A long cam shaft and its hand lever have to be joined inside the tool rest base of a lathe. This small part joins them and is also the shaft's bearing at that end.

It turns in a plain bore, 19 across and 50 long, open at the outer end. The shaft arrives with a stub 9.98 across and 14 long, beyond a 16 shoulder; a 4 mm cross hole lies 7 from the shoulder. The lever is a 10 mm round bar, with a 4 mm cross hole 6.5 from its end. Both are secured with spring pins, 4 x 16. Shaft, lever and this part go into the bore as one assembly.

The lever puts in 12 N·m, and the shaft presses sideways with up to 3 kN. Some dust, little grease. 3,000 a year.

Joining the two bars end to end inside one sleeve keeps the whole joint within the 19 mm bore. The sleeve is 18.9 mm across, leaving 0.1 mm to turn freely, and has a 10 mm hole right through for both bars.

It is 30 mm long, with cross holes 7 mm from each end. The shaft fills 14 mm and the lever 13.5 mm, so their ends don't meet. The 16 mm pins sit below the surface on both sides, which lets the assembly slide into the bore.

12 N·m across a 10 mm bar loads each side of a pin with 1.2 kN, well within a 4 mm spring pin. The side load of 3 kN spreads to about 5 MPa over the bearing surface. That is mild for a part turned only now and then, so free-cutting steel, turned from bar, drilled and blackened, is enough. Chamfered ends ease it into the bore.

CAD program (OpenSCAD, mm):

```openscad
// Cam bush.

$fn = 96;

cam_journal = 19;
lever_d = 10;
play = 0.1;
pin_d = 4;
pin_at = 7;
bush_len = 30;
chamfer = 0.5;
eps = 0.01;

d = cam_journal - play;

module pin_holes() {
    for (z = [pin_at, bush_len - pin_at])
        translate([0, 0, z])
            rotate([90, 0, 0])
                cylinder(d = pin_d, h = 20, center = true);
}

module bush() {
    difference() {
        rotate_extrude()
            polygon([
                [0, 0],
                [d / 2 - chamfer, 0],
                [d / 2, chamfer],
                [d / 2, bush_len - chamfer],
                [d / 2 - chamfer, bush_len],
                [0, bush_len]
            ]);
        translate([0, 0, -eps])
            cylinder(d = lever_d, h = bush_len + 2 * eps);
        pin_holes();
    }
}

bush();
```
